- Closes the underside of a small servo and lets its lead out.
- Datum: the joint with the case above, z 0, at the case's centre; y toward the lead.
- Case: 20.4 × 40.4 outside at the joint; cavity 17.6 × 38.0 with corners cut 5.15 × 45°; a 0.6 mm seal ring lies in its rebate.
- Four 2 mm screws on 16 × 36.4, heads 3.8 × 1.7 underneath.
- Motor at y −9.7: can 15.5 mm across to z −0.4, rear boss to z −0.9, solder tabs at x ±5.5 to z −1.6. An 8 × 2 mm foam pad presses on the boss.
- Circuit board: underside at z 1.0, 17.3 mm wide, needs support from below.
- Lead: three 1.4 mm wires at 1.8 mm pitch, z −1.1, in a rubber grommet 6.6 mm wide, squeezed to 6.2 mm when fitted.
- Room below the joint: 7.6 mm, heads included.
- Spray and bilge water. Quantity: 10,000 a year.

A shallow tray in PBT-GF30, moulded and opened straight along z, does all of this. It is 3.4 mm high with a 1.2 mm floor, which leaves 0.6 mm under the motor's tabs.

A lip 1 mm high and 0.8 mm thick enters the case with 0.05 mm of play. It centres the cover, backs the seal ring and carries the board's edge on its top.

The lead's notch runs through the end wall and lip and is open at the top. The grommet drops in with the wires already threaded, and the mould needs no slide. The grommet also fills the gap in the lip and backs the seal ring there. The notch widens upward by 3° a side so that the core draws.

The screw heads sit in recesses 0.5 mm deep, which leaves 2.9 mm of plastic under them. They end 4.6 mm below the joint.

The model, in CadQuery:

```python
"""Bottom cover. Its origin lies in the lower seam."""

import math
import cadquery as cq

WIDTH, LENGTH, CORNER = 20, 40.4, 0.7
DRAFT = 0.5
WALL = 1.2
COVE = 0.5
MIDDLE_HEIGHT, COVER_HEIGHT, COVER_DRAFT, COVER_EDGE = 22.4, 3.4, 3, 0.7
OUTPUT_Y = 10.2
ROOM, ROOM_CORNER = WIDTH / 2 - WALL, 2
LIP_HEIGHT, LIP_THICK, LIP_PLAY = 1, 0.8, 0.05
SCREW_PITCH = (16, 36.4)
SCREW_CLEAR = 2.2
HEAD_RECESS, HEAD_RECESS_D = 0.5, 5
SPREAD = MIDDLE_HEIGHT * math.tan(math.radians(DRAFT))
COVER_FLOOR, TRAY_END = WALL - COVER_HEIGHT, OUTPUT_Y + ROOM - LIP_PLAY - LIP_THICK  # inside the cover: below the lower seam, and along y
LEAD_IN = 0.3
GROMMET_WIDTH = 6.2
GROMMET_FLANGE = 0.8
NOTCH_TAPER = 3


def tan(degrees):
    return math.tan(math.radians(degrees))


def foot_outline():
    """The outside of case and cover at the lower seam, their joint. The case's draft adds to its width here, but not to its length."""
    return cq.Sketch().rect(WIDTH + 2 * SPREAD, LENGTH).vertices().fillet(CORNER + SPREAD).reset()


def room_outline(grow=0):
    """The sealed room: its corners are cut off to pass inside the case screws."""
    half = ROOM + grow
    return (
        cq.Sketch()
        .rect(2 * half, 2 * (OUTPUT_Y + half))
        .vertices()
        .chamfer(half * (1 - tan(22.5)))
        .reset()
        .vertices()
        .fillet(ROOM_CORNER + grow)
        .reset()
    )


def lip():
    """The locating lip of a case joint, with its lead-in."""
    return (
        cq.Workplane("XY")
        .placeSketch(room_outline(-LIP_PLAY))
        .extrude(LIP_HEIGHT)
        .faces(">Z")
        .edges()
        .chamfer(LEAD_IN)
    )


def grommet_notch():
    """Through the cover's end wall and lip, down to its floor."""
    foot = GROMMET_WIDTH / 2
    head = foot + (LIP_HEIGHT - COVER_FLOOR) * tan(NOTCH_TAPER)
    return (
        cq.Workplane("XZ", origin=(0, TRAY_END - GROMMET_FLANGE, 0))
        .polyline([(-foot, COVER_FLOOR), (foot, COVER_FLOOR), (head, LIP_HEIGHT), (-head, LIP_HEIGHT)])
        .close()
        .extrude(TRAY_END - GROMMET_FLANGE - LENGTH / 2 - WALL)
    )


def cover_tray():
    """The room that a core leaves, with a radius round its floor."""
    return (
        cq.Workplane("XY", origin=(0, 0, LIP_HEIGHT))
        .placeSketch(room_outline(-LIP_PLAY - LIP_THICK))
        .extrude(COVER_FLOOR - LIP_HEIGHT, taper=1)
        .faces("<Z")
        .edges()
        .fillet(COVE)
    )


cover = (
    cq.Workplane("XY")
    .placeSketch(foot_outline())
    .extrude(-COVER_HEIGHT, taper=COVER_DRAFT)
    .faces("<Z")
    .edges()
    .fillet(COVER_EDGE)
)

head_recesses = (
    cq.Workplane("XY", origin=(0, 0, -COVER_HEIGHT))
    .rarray(*SCREW_PITCH, 2, 2)
    .circle(HEAD_RECESS_D / 2)
    .extrude(HEAD_RECESS)
)
screw_holes = (
    cq.Workplane("XY")
    .rarray(*SCREW_PITCH, 2, 2)
    .circle(SCREW_CLEAR / 2 + COVER_HEIGHT * tan(DRAFT))
    .extrude(-COVER_HEIGHT, taper=DRAFT)
)
cover = cover.cut(head_recesses).cut(screw_holes)

# Lip, tray and the grommet's notch
cover = cover.union(lip()).cut(cover_tray()).cut(grommet_notch())

result = cover
```
